- Job: the outer cover over one rubber track of a small indoor camera robot, and the seat for the panel that closes its side.
- Datum: floor under the body's centre, x outward, z up, mm.
- Track: 24 wide about x 31.4, round axles at y ±30, z 14, outer radius 14. Strips 4 high on the floor must meet rubber first.
- Body cheek: outer face x 18.1, radius 14.3 round the line between the axles.
- Body pegs: 2.5 across at y ±13.5, z 10, ending at x 45.7. Screw lugs at y ±10, z 20.5, faces x 44.3.
- Side panel: back at x 45.9, radius 11.9 round the axle line. Sleeves 7.0 (y 30) and 5.4 (y -30) across; hooks 4 wide at y ±14.6, z 20.5. It must come off again.
- Head above: underside z 35.5 beyond x 26.7, curving down inboard at radius 12.
- Load: 0.4 N of weight at each sleeve; the panel takes the belt's pull.
- 100,000 a year.

Moulded ABS gives the rounded shell and all its locating holes in one piece. The crown stands at 34.8, 0.7 under the head, and is 1.6 thick. At axle height the ends leave the track 1.1 in its middle. The wall thins toward its inner edge, which is the price of the slim outside.

Over the track the end walls stop at z 12.5, so a 4 mm strip passes beneath them to the rubber. Only the outer wall goes on down, to z 2, with its corners kept inside the track's curve.

One peg enters a round hole and the other a slot 0.5 longer, so that small errors in pitch do not bind. The panel's sleeves have the same pair: the shroud carries their weight load, but the slot leaves the belt's pull to the panel. An 8 mm notch in the lower edge takes a blade to prise the panel off. One slide from outside forms the seat and its holes.

The part in build123d (millimetres):

```python
"""Pod shroud."""

import functools
import math
from build123d import *

draft, fine_draft = 1, 0.6
seam = 0.1
screw_hole_d = 2.3
hook_t = 1.6
barb = 1
axle_y, axle_z = 30, 14
track_x = 31.4
stub_d = 4.6
sleeve_wall = 1.2
pin_d = 3
cheek_x = 18.1
cheek_r = 14.3
skirt_r, shroud_ramp = 13, 39  # the skirts' corners stay inside the tracks' curve, so that rubber meets a sill first
shroud_screws = [(y, 20.5) for y in (-10, 10)]
shroud_pegs, shroud_peg_d, slot_play = [(y, 10) for y in (13.5, -13.5)], 2.5, 0.5  # in a hole and a slot
pilot_play = 0.1
rim_z, heel_y = 12.5, 31
pod_rows = [(16.5, 45.2, 29.3, 2, 29.5), (17.3, 45.6, 30.6, 2, 28.5), (18.7, 46, 32, 2, 27.5), (21, 46.4, 33.4, 2, 26.5),
            (25, 46.6, 34.5, 2, 26), (31.5, 46.7, 34.8, 2, 26), (37, 46.6, 34.3, 2, 26), (41, 46.3, 33, 2, 27),
            (44, 45.5, 31, 2, 28), (46, 44.6, 29.1, 2.1, 28.5), (47.2, 43.5, 27.6, 2.4, 29), (47.7, 42.6, 26.6, 3, 29.5)]
pod_room_rows = [(18.2, 44.6, 29.2, 29.5), (19.4, 44.7, 30.6, 28.5), (21.6, 45, 32, 27), (25.2, 45.1, 32.9, 26.5), (31.5, 45.1, 33.2, 26.5),
                 (36.8, 45.1, 32.7, 26.5), (40.4, 45, 31.6, 27.5), (43, 44.3, 30, 28.5), (45, 43.6, 28.1, 29)]
pod_wall_x, panel_x = 44.4, 45.9
panel_r = 12
panel_foot_z = 3.4
panel_hook_root = (46.2, 14.6, 20.5)
panel_hook_w = 4
pry_notch = (8, 4)  # width and top, behind the panel's lower edge
head_z = 48.5


def lean(length, angle=draft):
    return abs(length) * math.tan(math.radians(angle))


def rod(d, start, way, length, angle=0):
    """A round pin of diameter d at start. It narrows on its way by the angle, or widens if that is negative."""
    plane, end_r = Plane(origin=start, z_dir=way), d / 2 - lean(length, angle)
    return Solid.make_cone(d / 2, end_r, length, plane) if angle else Solid.make_cylinder(d / 2, length, plane)


def block(x, y, z, angle=0):
    """A block between the limits x and y at z[0], whose sides lean in toward z[1]."""
    (x0, x1), (y0, y1), high = sorted(x), sorted(y), abs(z[1] - z[0])
    wide, deep, inset = x1 - x0, y1 - y0, lean(high, angle)
    plane = Plane((x0, y1, z[0]), (1, 0, 0), (0, -1, 0)) if z[1] > z[0] else Plane((x0, y0, z[0]), (1, 0, 0), (0, 1, 0))
    return Solid.make_wedge(wide, high, deep, inset, inset, wide - inset, deep - inset, plane)


def side_view(*corners):
    """A face in the plane x = 0 through corners (y, z), or (y, z, radius) where it is rounded."""
    face = Face(Wire.make_polygon([(0, c[0], c[1]) for c in corners]))
    for y, z, radius in (c for c in corners if len(c) > 2):
        face = face.fillet_2d(radius, [face.vertices().sort_by_distance((0, y, z))[0]])
    return face


def across(face, x0, x1):
    return Solid.extrude(face.translate((x0, 0, 0)), (x1 - x0, 0, 0))


def both_ends(*corners):
    """The corners, and their mirror images back along the other side."""
    return [*corners, *((-c[0], *c[1:]) for c in corners[::-1])]


def stadium(r):
    """The outline at the distance r from the line between the axles."""
    with BuildSketch(Plane.YZ) as outline:
        with Locations((0, axle_z)):
            SlotCenterToCenter(2 * axle_y, 2 * r)
    return outline.sketch.face()


def skirt_view(ramp):
    """Side view of the skirts up to the axles: round about each axle, then rising at ramp from the upright."""
    foot, corner = axle_z - skirt_r, axle_y + lean(skirt_r, 45 - ramp / 2)
    return side_view(*both_ends((corner, foot, skirt_r), (corner + lean(skirt_r + 1, ramp), axle_z + 1)))


RIGHT = (-1, 0, 0)


def pod_section(x, reach, top, bottom, flat):
    """The pod's outline across x. Above and below the rim it leans in, for draft."""
    full, edges = 0.55, []
    for side in (1, -1):
        for z, end in ((top, flat), (bottom, heel_y)):
            rise = full * (z - rim_z)
            edges.append(Edge.make_bezier((x, side * reach, rim_z), (x, side * (reach - lean(rise, 1.5)), rim_z + rise),
                                          (x, side * (end + full * (reach - end)), z), (x, side * end, z)))
    return Wire(edges + [Edge.make_line((x, flat, top), (x, -flat, top)), Edge.make_line((x, heel_y, bottom), (x, -heel_y, bottom))])


def pod_room_section(x, reach, top, flat):
    full, edges = 0.52, []
    for side in (1, -1):
        foot = (x, side * (reach + lean(axle_z)), 0)
        rise = full * (top - axle_z)
        edges += [Edge.make_line(foot, (x, side * reach, axle_z)),
                  Edge.make_bezier((x, side * reach, axle_z), (x, side * (reach - lean(rise)), axle_z + rise), (x, side * (flat + full * (reach - flat)), top), (x, side * flat, top))]
    return Wire(edges + [Edge.make_line((x, flat, top), (x, -flat, top)), Edge.make_line(foot, (x, -foot[1], 0))])


def inside_pod_wall(top):
    """All that lies inboard of the pod's outer wall, up to top."""
    half = pod_wall_x + lean(axle_z + 1, fine_draft)
    return block((-half, half), (-70, 70), (-1, top), fine_draft)


@functools.cache
def pod_room():
    return Solid.make_loft([pod_room_section(*row) for row in pod_room_rows]) & inside_pod_wall(head_z)


with BuildPart() as shroud:
    add(Solid.make_loft([pod_section(*row) for row in pod_rows]))
    add(inside_pod_wall(rim_z), mode=Mode.SUBTRACT)
    add(pod_room(), mode=Mode.SUBTRACT)
    reach, r = axle_y + cheek_r + seam, cheek_r + seam
    add(across(side_view(*both_ends((reach, 0), (reach, axle_z + r, r))), 0, cheek_x + 1), mode=Mode.SUBTRACT)
    add(block((track_x, 50), (-50, 50), (0, rim_z)) - across(skirt_view(shroud_ramp), 0, 51), mode=Mode.SUBTRACT)
    # Seat of the side panel. A hole and a slot take its sleeves, another pair the tub's pegs
    add([across(stadium(panel_r), panel_x, 50), block((panel_x, 50), (-50, 50), (0, panel_foot_z))], mode=Mode.SUBTRACT)
    with BuildSketch(Plane.YZ.offset(panel_x)):
        with Locations((axle_y, axle_z)):
            Circle((stub_d + 2 * sleeve_wall + pilot_play) / 2)
        with Locations((-axle_y, axle_z)):
            SlotCenterToCenter(slot_play, pin_d + 2 * sleeve_wall + pilot_play)
        with Locations(shroud_pegs[0]):
            Circle((shroud_peg_d + pilot_play) / 2)
        with Locations(shroud_pegs[1]):
            SlotCenterToCenter(slot_play, shroud_peg_d + pilot_play)
        with Locations([(side * (panel_hook_root[1] + (hook_t - barb) / 2), panel_hook_root[2]) for side in (1, -1)]):
            Rectangle(hook_t + barb + 0.8, panel_hook_w + 0.6)
        with Locations(shroud_screws):
            Circle(screw_hole_d / 2)
    extrude(amount=-2, mode=Mode.SUBTRACT)
    add([rod(4.1, (panel_x, y, z), RIGHT, 1, 45) for y, z in shroud_screws], mode=Mode.SUBTRACT)
    add(block((pod_wall_x - 1, panel_x + 1), (-pry_notch[0] / 2, pry_notch[0] / 2), (1, pry_notch[1]), 5), mode=Mode.SUBTRACT)

result = shroud.part
```
